Every rotor of a robot servo motor is balanced by cutting metal away at both ends of its magnet core, and this part offers that metal: 5 g mm at each end, 24,000 parts a year. It is pressed on a ground shaft seat 17.06 mm across, between core and a 20 mm shaft collar in front and against the core alone behind, where a brake hub 27 mm across is later pressed on, 6 mm from the plate. The magnets, which lie between radii 13.25 and 16.25, are set against its face; it must not draw their field aside, and it has to pass a 34 mm stator bore at assembly and in running at 3,000 rpm.

Steel would short-circuit the magnets at their ends, and aluminium is too light to give much balance in a thin plate. Brass C360 is non-magnetic, weighs 8.5 g/cm³ and cuts cleanly, so the plate is turned from brass bar.

At 31 mm across it passes the stator with 1.5 mm all round, and its flat face still covers 1.85 of the magnets' 3 mm, so it can serve as their end stop.

The thickness follows from the balancing. Two 4 mm holes side by side, 5 mm between centres and milled flat 2 mm deep on a radius of 12.5 mm, remove 50 mm³ or 0.43 g, which is 5.2 g mm. A plate of 3 mm leaves a floor of 1 mm under them, and they keep 1 mm of metal between them and toward the rim. On that radius the cutter passes the collar by 0.5 mm. The rear plate is cut before the brake hub goes on, as the hub would bar the cutter's way.

The bore is 17 mm for the press fit. All edges are chamfered by 0.4 mm, which leads the plate onto the shaft. Both faces are alike, so it cannot be fitted the wrong way round.

The part in OpenSCAD (millimetres):

```openscad
// Balance plate.

$fn = 96;

CORE_BORE = 17;
PLATE_D = 31;
PLATE_T = 3;
SHAFT_CHAMFER = 0.4;

// The half section of a ring, with its edges chamfered.
module ring_section(inside, outside, z0, z1, edge) {
    ri = inside / 2;
    ro = outside / 2;
    polygon([
        [ri + edge, z0], [ro - edge, z0],
        [ro, z0 + edge], [ro, z1 - edge],
        [ro - edge, z1], [ri + edge, z1],
        [ri, z1 - edge], [ri, z0 + edge]
    ]);
}

rotate_extrude()
    ring_section(CORE_BORE, PLATE_D, 0, PLATE_T, SHAFT_CHAMFER);
```
